When a toy boxer punches, its glove rolls over. The last gear of that drive sits on the wrist shaft.

- Datum: the point where the wrist axis crosses the driving gear's axis, at 90 degrees.
- The driving gear has 12 bevel teeth, a tip diameter of 9.2 mm, and its small end 3.1 mm from datum. The glove must turn exactly as far as that gear.
- The wrist bearing's face is 8.3 mm from datum. Only the gear keeps the shaft from sliding out forward, so it may run on that face, but it needs end play and must not bind there.
- The shaft comes through that bearing. Its end is 2.9 mm across, or 3.09 mm over its crush ribs, with a flat 1 mm from centre, and is 2.9 mm long.
- It moves only a hollow plastic glove, about 100 degrees back and forth, and runs dry.
- A child fits it without tools.
- Number needed: 120,000 a year.

Equal turning at a right angle means a mitre pair, so this gear has 12 teeth of the same form as its driver. They are set half a pitch round, so that a tooth meets a gap. Acetal runs dry against its mate and moulds small teeth cleanly.

The teeth widen away from the crossing point and run out at the back, so the mould opens straight along the axis, parted behind them. A 6.4 mm hub reaches to 8.1 mm from the datum and leaves 0.2 mm of end play to the bearing's face. The teeth push the gear away from the crossing point, so under load the hub closes that gap and runs on the face, which dry acetal bears at so light a load.

The bore is D-shaped, 3 mm across and 3 mm deep. The shaft's ribs grip in it and the flat carries the turning, so no pin or glue is needed. It is blind: 2 mm of solid plastic remains at the small end, where the gate feeds the middle of the face and fills all the teeth evenly.

CAD program (build123d, mm):

```python
"""Wrist pinion. Origin at its apex."""

import math
from build123d import *

DRAFT = 1.0  # degrees on walls
EDGE = 0.4  # edge break and lead-in
MODULE = 0.75
SECTOR_TEETH = 13
IDLER_TEETH = 16
IDLER = (-MODULE * (SECTOR_TEETH + IDLER_TEETH) / 2, 0)
MITRE_TEETH = 12
MITRE_TIP = 4.6
MITRE_TOE = 3.1
MITRE_BACK = 6.2
WRIST_BLOCK = (-19.2, -30.1)


def spot(axis, at, h):
    """The point of an outline at height h along the pull."""
    a, b = at[:2]
    return Vector({"x": (h, a, b), "y": (a, h, b), "z": (a, b, h)}[axis])


def polar(r, angle, about=(0, 0)):
    return about[0] + r * math.cos(math.radians(angle)), about[1] + r * math.sin(math.radians(angle))


def contour(axis, outline, h, r=0.0, inset=0.0):
    """An outline at height h, moved in by inset, with corner radius r or a corner's own third number."""
    points = [Vector(*p[:2]) for p in outline]
    hand = math.copysign(1, sum(a.cross(b).Z for a, b in zip(points, points[1:] + points[:1])))
    corners = []
    for k, p in enumerate(points):
        before, after = p - points[k - 1], points[(k + 1) % len(points)] - p
        a, b = before.normalized(), after.normalized()
        tip = p + Vector(-a.Y - b.Y, a.X + b.X) * (hand * inset / (1 + a.dot(b)))
        half = math.acos(max(-1, min(1, a.dot(b)))) / 2
        radius = outline[k][2] if len(outline[k]) > 2 else r
        if not radius:
            corners.append([tip])
            continue
        radius = min(radius, 0.45 * min(before.length, after.length) / math.tan(half))
        radius = max(radius - math.copysign(1, a.cross(b).Z * hand) * inset, 0.15)
        reach = radius * math.tan(half)
        corners.append([tip - a * reach, tip + (b - a).normalized() * (radius / math.cos(half) - radius), tip + b * reach])
    corners = [[spot(axis, tuple(p), h) for p in corner] for corner in corners]
    edges = []
    for corner, following in zip(corners, corners[1:] + corners[:1]):
        if len(corner) == 3:
            edges.append(Edge.make_three_point_arc(*corner))
        edges.append(Edge.make_line(corner[-1], following[0]))
    return Wire(edges)


def feature(solid, mode):
    if mode != Mode.PRIVATE:
        add(solid, mode=mode)
    return solid


def levels(low, widest, high, edge, draft):
    """Heights and insets of a feature that narrows both ways from its widest plane and ends in an edge break."""
    found = [(widest, 0)]
    for end in (low, high):
        depth = abs(end - widest)
        if depth:
            way, broken = math.copysign(1, end - widest), min(edge, depth)
            inset = (depth - broken) * math.tan(math.radians(draft))
            if 0 < broken < depth - 1e-6:
                found.append((end - way * broken, inset))
            found.append((end, inset + broken))
    return sorted(found)


def skin(axis, rows, r, inset=0.0, ruled=False, mode=Mode.ADD):
    """A sculpted body, lofted through rows of (height, outline) or (height, outline, inset)."""
    return feature(Solid.make_loft([contour(axis, row[1], row[0], r, inset + sum(row[2:])) for row in rows], ruled), mode)


def turned(start, toward, steps, mode=Mode.ADD):
    """A revolve from start, through steps of (distance, diameter)."""
    frame = Plane(Vector(start), z_dir=Vector(toward) - Vector(start))
    section = [(0, 0, steps[0][0]), *((d / 2, 0, s) for s, d in steps), (0, 0, steps[-1][0])]
    return feature(Solid.revolve(Face(Wire.make_polygon(section)), 360, Axis.Z).moved(frame.location * Rot(0, 0, 37)), mode)


def drum(axis, at, d, low, widest, high, edge=EDGE, draft=DRAFT, mode=Mode.ADD):
    """A round boss that narrows both ways from its widest plane."""
    return turned(spot(axis, at, 0), spot(axis, at, 1), [(h, d - 2 * inset) for h, inset in levels(low, widest, high, edge, draft)], mode)


def boss(axis, at, d, root, tip, edge=EDGE, draft=DRAFT, mode=Mode.ADD):
    return drum(axis, at, d, root, root, tip, edge, draft, mode)


def flatted(d, flat):
    """A round section with a flat on its +x side."""
    return Face(Wire.make_circle(d / 2)) - Pos(flat + d / 2, 0) * Face.make_rect(d, 2 * d)


def mitre(first):
    """A mitre gear below its apex at the origin; the first tooth points along the angle first."""
    face, back = MITRE_TIP / math.tan(math.radians(50.5)), MITRE_BACK
    gap = [(37.2, 4.2), (41.5, 6.2), (45, 8.9), (51.5, 12.6)]  # cone angle, half width in degrees
    flank = [(math.tan(math.radians(cone)), wide) for cone, wide in gap]
    outline = [polar(r, wide) for r, wide in flank] + [polar(r, -wide) for r, wide in reversed(flank)]
    with BuildPart(mode=Mode.PRIVATE) as wheel:
        turned((0, 0, 0), (0, 0, -1), [(MITRE_TOE, 2 * MITRE_TIP * MITRE_TOE / face), (face, 2 * MITRE_TIP), (back, 2 * MITRE_TIP + 0.1)])
        space = skin("z", [(-h, [(a * h, b * h) for a, b in outline]) for h in (2.5, 6.5)], 0, ruled=True, mode=Mode.PRIVATE)
        add([Rot(0, 0, first + 360 / MITRE_TEETH * (k + 0.5)) * space for k in range(MITRE_TEETH)], mode=Mode.SUBTRACT)
    return wheel.part


PINION_HUB, PINION_SHAFT, PINION_FLAT = -WRIST_BLOCK[0] + IDLER[0] - 0.2, 3, 1

with BuildPart() as pinion:
    add(mitre(180 / MITRE_TEETH))
    boss("z", (0, 0), 6.4, -MITRE_BACK, -PINION_HUB, 0.2)
    add(Solid.extrude(Plane.XY.offset(-PINION_HUB) * flatted(PINION_SHAFT, PINION_FLAT), (0, 0, 3)), mode=Mode.SUBTRACT)

result = pinion.part
```
